The plunger joins the handle of a hand fuel pump to its piston and carries the sprung pin that shuts the line. From the shoulder under the handle, which has an M8 x 1 thread 14.5 mm deep, a 10 mm guide spans 7.5 to 13.65 mm when locked, a 2.5 mm lock pin crosses at 10.5 mm, and the 12.7 mm barrel ends at 120.5 mm; the plunger must bottom there after 1.5 mm of push and stop against the guide's back after 53.5 mm of pull. It takes two 9.25 x 1.78 mm O-rings, a 5.8 mm spring lying from 85 to 109 mm, a pin with a 6 mm collar and a 6.52 mm retaining bush 6 mm long, flush with its end, and must bear 250 N of push or pull and 150 N sideways 26 mm outside the shoulder, in diesel, at 10,000 a year.

Sideways load with the handle out is the hard case. It stands 87 mm from the guide, so 13 N m bends the 9.94 mm rod to about 135 MPa and the 9 mm waist behind it to about 140 MPa. Half-hard C360 bar yields at roughly 300 MPa, and it turns freely, so rod and piston are one piece.

- **Ends of travel:** the length of 119 mm lets the nose meet the barrel's end after 1.5 mm. A 12.4 mm collar at 67.15 mm ends the pull and runs clear of the bore.
- **Piston:** 12.64 mm, with grooves 9.8 mm in diameter and 2.5 mm wide, which squeeze the rings 19% before stretch. Their edges are broken by 0.2 mm. Piston, grooves and pocket are cut in one chucking so that they run true.
- **Pocket:** 6.3 mm wide and 34 mm deep for the spring, opened to 6.5 mm for 7 mm to grip the bush.
- **Stud:** M8 x 1, 11 mm long, with a 6.6 mm relief so that the handle pulls up to the shoulder.

The model, in FreeCAD:

```python
"""Plunger. z = 0 is the shoulder under the knob."""

import FreeCAD as App
import Part
from FreeCAD import Vector

BARREL_L = 105
CROSS_D = 3.5
CROSS_AT = 4.5
DETENT = 0.4
TRACK_W = 4
RECESS_END = 9
HUB_GAP = 8
INSERT_RIM_L = 1.5
STUD_D, STUD_PITCH, STUD_L, STUD_RELIEF_D, STUD_RELIEF_L = 8, 1, 11, 6.6, 2  # M8 x 1
SHOULDER_EDGE = 0.1
ROD_D, STROKE, OVERTRAVEL = 9.94, 55, 1.5
PISTON_D, NOSE_LAND, WAIST_D = 12.64, 15, 9
STOP_D, STOP_L = 12.4, 5  # the collar that ends the pull; it runs clear of the bore
GROOVE_D = 9.8
GROOVE_W = 2.5
GROOVES = (4.5, 10.5)
GROOVE_EDGE, PIN_MOUTH = 0.2, 3  # broken edges
POCKET_D, POCKET_L, SEAT_D, SEAT_L = 6.3, 34, 6.5, 7  # for the sealing spring and the retainer
PIN_D = 2.5
EDGE = 0.3
SOCKET_L = 12
HEAD_AT = RECESS_END + BARREL_L - SOCKET_L
FLOOR_AT = HEAD_AT + SOCKET_L
NOSE_AT = FLOOR_AT - OVERTRAVEL
LIP_END = CROSS_AT - CROSS_D / 2 + DETENT
TRACK_END = LIP_END + TRACK_W
PIN_AT = CROSS_AT - (CROSS_D - PIN_D) / 2
PULL = STROKE - OVERTRAVEL
ROD_AT = INSERT_RIM_L - HUB_GAP
PLUNGER_L = NOSE_AT - ROD_AT
ROD_L = TRACK_END + PULL - ROD_AT


def half_section(*corners):
    """The sketch of a round piece, from corners (diameter, z)."""
    points = [Vector(d / 2, 0, z) for d, z in corners]
    return Part.Face(Part.makePolygon(points + points[:1]))


def rims(part, d, *heights):
    """The circular edges of diameter d at these heights."""
    return [
        e for e in part.Edges
        if isinstance(e.Curve, Part.Circle)
        and abs(2 * e.Curve.Radius - d) < 0.01
        and any(abs(e.Curve.Center.z - z) < 0.01 for z in heights)
    ]


rear, nose = ROD_L + STOP_L, PLUNGER_L - NOSE_LAND
plunger = half_section(
    (0, -STUD_L), (STUD_D, -STUD_L), (STUD_D, -STUD_RELIEF_L), (STUD_RELIEF_D, -STUD_RELIEF_L), (STUD_RELIEF_D, 0),
    (ROD_D, 0), (ROD_D, ROD_L), (STOP_D, ROD_L), (STOP_D, rear), (WAIST_D, rear + (STOP_D - WAIST_D) / 2),
    (WAIST_D, nose - (PISTON_D - WAIST_D) / 2), (PISTON_D, nose), (PISTON_D, PLUNGER_L), (0, PLUNGER_L),
).revolve(Vector(0, 0, 0), Vector(0, 0, 1), 360)

for at in GROOVES:
    base = Vector(0, 0, PLUNGER_L - at - GROOVE_W / 2)
    groove = Part.makeCylinder(PISTON_D, GROOVE_W, base).cut(Part.makeCylinder(GROOVE_D / 2, GROOVE_W, base))
    plunger = plunger.cut(groove)

for d, depth in ((POCKET_D, POCKET_L), (SEAT_D, SEAT_L)):
    plunger = plunger.cut(Part.makeCylinder(d / 2, depth, Vector(0, 0, PLUNGER_L - depth)))

plunger = plunger.makeChamfer(0.7 * STUD_PITCH, rims(plunger, STUD_D, -STUD_L))
plunger = plunger.makeChamfer(SHOULDER_EDGE, rims(plunger, ROD_D, 0))
plunger = plunger.makeChamfer(EDGE, rims(plunger, PISTON_D, PLUNGER_L))
plunger = plunger.makeChamfer(EDGE, rims(plunger, SEAT_D, PLUNGER_L))
plunger = plunger.makeChamfer(
    GROOVE_EDGE,
    rims(plunger, PISTON_D, *[PLUNGER_L - at + side * GROOVE_W / 2 for at in GROOVES for side in (-1, 1)]),
)

pin_z = PIN_AT - ROD_AT
plunger = plunger.cut(Part.makeCylinder(PIN_D / 2, 2 * ROD_D, Vector(0, -ROD_D, pin_z), Vector(0, 1, 0)))
for side in (-1, 1):
    # 90 degree mouth, carried 1 mm out past the rod
    mouth = Part.makeCone(
        PIN_MOUTH / 2 + 1, 0, PIN_MOUTH / 2 + 1, Vector(0, side * (ROD_D / 2 + 1), pin_z), Vector(0, -side, 0)
    )
    plunger = plunger.cut(mouth)

result = plunger
Part.show(result)
```
